The camera head of a small drone, under 6 g, tilts through 90° between two side supports; this is the left one. Take the tilt axis and the drone's midplane as datum. The head's plain trunnion is 11 mm in diameter and reaches from 9.6 to 12.6 mm out. The body's front wall, 1.1 mm thick, has its outer face 13.3 mm behind the axis. An upright slot in it, 9.75 to 15.25 mm out, is open at the top and ends 3.35 mm below the axis; a tongue later closes it 3.35 mm above. Behind the wall, 18.7 mm from the axis and 12.5 mm out, a boss 4.5 mm below the axis takes a 1.7 mm screw from above. Three 0.5 mm servo wires leave through the trunnion and must enter the body here, through a soft block 2 mm thick and 4.6 mm high. Dry use, 100,000 a year, no side slides in the mould.

Wires and bearing both open toward the head, so I make the whole piece a cup and channel that draws sideways, in ABS.

The cup is 14 mm across. Its bore is 11.25 mm behind a small lead-in, which leaves the trunnion about 0.1 mm a side, and a 1.4 mm end wall closes it. From there a channel 6.6 mm high runs back through the slot in the wall. Wires are laid in from its open side, so no plug has to be threaded through.

Collars 1.2 mm high stand above and below the channel, on both faces of the wall. They hold the cheek fore and aft, while the slot's end and the tongue hold it in height. Behind the wall a lug 2.3 mm thick rests on the boss. Its screw hole is a slot open to the inboard side, so it needs no slide either.

Small lips inside the channel, 1.8 mm apart, pinch the 2 mm soft block. The channel's 4.4 mm height squeezes it as well.

CAD program (build123d, mm):

```python
"""Left camera cheek."""

import functools
from math import radians, tan
from types import SimpleNamespace as Sizes
from build123d import *

WALL = 1.1
DRAFT = 1.0
BIG = Sizes(d=1.7, head=3.2, high=1.4, pilot=1.35, clear=1.9, boss=3.8, recess=3.8)  # tapping screw 1.7
FRONT_WALL_X = 51.3
TILT_AT = (64.9, 0, 25)
HEAD = Sizes(back=-11.8, front=12, half=9.6, high=7.4, chamfer=3.2, trunnion=11, bore=8.6, journal=3)
CHEEK = Sizes(d=14, y0=9.8, y1=16.2, tail=6.6, tail_y=15.2, tail_x=48.6, collar=1.2)
CHEEK_SCREW, CHEEK_LUG_X = (46.2, 12.5), 43.8
CHEEK_FOOT_Z, CHEEK_LUG_Z = TILT_AT[2] - CHEEK.tail / 2 - CHEEK.collar, TILT_AT[2] - CHEEK.tail / 2 + WALL
CHEEK_GROMMET = Sizes(x=49.5, t=2, squeeze=0.1, lip=0.5, slit_y=13)


def slope(angle):
    return tan(radians(angle))


def inset(points, by):
    """The closed outline moved inward."""
    turn = 1 if sum(a[0] * b[1] - a[1] * b[0] for a, b in zip(points, [*points[1:], points[0]])) > 0 else -1
    out = []
    for a, b, c in zip([points[-1], *points], points, [*points[1:], points[0]]):
        n, m = (Vector(p[1] - q[1], q[0] - p[0]).normalized() * turn for p, q in ((a, b), (b, c)))
        out.append(tuple(Vector(*b) + (n + m) * (by / (1 + n.dot(m))))[:2])
    return out


def both_sides(half):
    return [*half, *((x, -y) for x, y in reversed(half))]


def outline(points, z=0.0, at=Plane.XY):
    return Wire.make_polygon([at.from_local_coords((u, v, z)) for u, v in points])


def drafted(points, z0, z1, draft=DRAFT, at=Plane.XY):
    """The outline at z0, extruded to z1 and narrowing on the way."""
    if not draft:
        return Solid.extrude(Face(outline(points, z0, at)), at.z_dir * (z1 - z0))
    return Solid.make_loft([outline(points, z0, at), outline(inset(points, abs(z1 - z0) * slope(draft)), z1, at)], ruled=True)


def corners(x0, x1, y0, y1):
    return [(x0, y0), (x1, y0), (x1, y1), (x0, y1)]


def block(x0, x1, y0, y1, z0, z1, draft=0.0, at=Plane.XY):
    return drafted(corners(x0, x1, y0, y1), z0, z1, draft, at)


def peg(x, y, z0, z1, d, draft=0.0, at=Plane.XY):
    """A round of diameter d at z0, narrowing toward z1."""
    foot, high = Plane(at.from_local_coords((x, y, z0)), x_dir=at.x_dir, z_dir=at.z_dir * (z1 - z0)), abs(z1 - z0)
    return Solid.make_cone(d / 2, d / 2 - high * slope(draft), high, foot) if draft else Solid.make_cylinder(d / 2, high, foot)


def cone(x, y, z0, z1, d, at=Plane.XY):
    """A lead-in at 45 degrees: of diameter d at z0, widening toward z1."""
    return peg(x, y, z0, z1, d, -45, at)


def rounded(length, width, r, at):
    with BuildSketch(mode=Mode.PRIVATE) as sketch:
        RectangleRounded(length, width, r)
    return at * sketch.sketch_local.wire()


def cheek_room():
    c, half = CHEEK, CHEEK.tail / 2 - WALL
    return [peg(0, 0, -c.y0, -c.y1 + WALL + 0.3, HEAD.trunnion + 0.25, 0.5, Plane.XZ), cone(0, 0, -c.y0 - 0.3, -c.y0, HEAD.trunnion + 0.2, Plane.XZ), block(c.tail_x - TILT_AT[0] - 0.1, -3, -half, half, -c.y0, -c.tail_y + WALL + 0.1, 0.5, Plane.XZ)]


def lug_slot():
    """For the cheek's screw: open to the inside, so that it needs no slide."""
    x, foot = CHEEK_SCREW[0] - TILT_AT[0], CHEEK_FOOT_Z - TILT_AT[2]
    return Solid.extrude(Face(rounded(BIG.clear, 2 * (CHEEK_SCREW[1] - CHEEK.y0) + BIG.clear, BIG.clear / 2 - 0.01, Pos(x, CHEEK.y0, foot))), (0, 0, CHEEK_LUG_Z - CHEEK_FOOT_Z))


def cheek():
    """The left cheek: a round cap on a channel. Its collars straddle the body's front wall, and its lug is screwed down behind it."""
    c, wall_x, half = CHEEK, FRONT_WALL_X - TILT_AT[0], CHEEK.tail / 2
    tail = c.tail_x - TILT_AT[0]
    with BuildPart() as part:
        with BuildSketch():
            Polygon((0, c.y0), (c.d / 2, c.y0), (c.d / 2 - 0.1, c.y1 - 1), (c.d / 2 - 1.1, c.y1), (0, c.y1), align=None)
        revolve(axis=Axis.Y)
        grip = [(tail, half + c.collar), (wall_x - 0.95, half + c.collar), (wall_x - 0.95, half), (wall_x + 0.45, half), (wall_x + 0.45, half + c.collar), (wall_x + 1.7, half + c.collar), (wall_x + 1.7, half), (-3, half)]
        lug = [(CHEEK_LUG_X - TILT_AT[0], z - TILT_AT[2]) for z in (CHEEK_FOOT_Z, CHEEK_LUG_Z)]
        add(drafted([*both_sides(grip)[:-1], *lug, (tail, WALL - half)], -c.y0, -c.tail_y, 0.5, Plane.XZ))
        add([*cheek_room(), lug_slot()], mode=Mode.SUBTRACT)
    return part.part


@functools.cache
def make_cheek_left():
    g, half = CHEEK_GROMMET, CHEEK.tail / 2 - WALL
    x0, x1 = g.x + g.squeeze - TILT_AT[0], g.x + g.t - g.squeeze - TILT_AT[0]
    with BuildPart() as part:
        add(cheek())
        # lips that hold the grommet
        lips = [block(a, b, half - g.lip, half + 0.5, -CHEEK.y0, 0.5 - CHEEK.tail_y, -0.5, Plane.XZ) for a, b in ((x0 - 0.9, x0), (x1, x1 + 0.9))]
        add([*lips, *(lip.mirror(Plane.XY) for lip in lips)])
    return part.part


result = make_cheek_left()
```
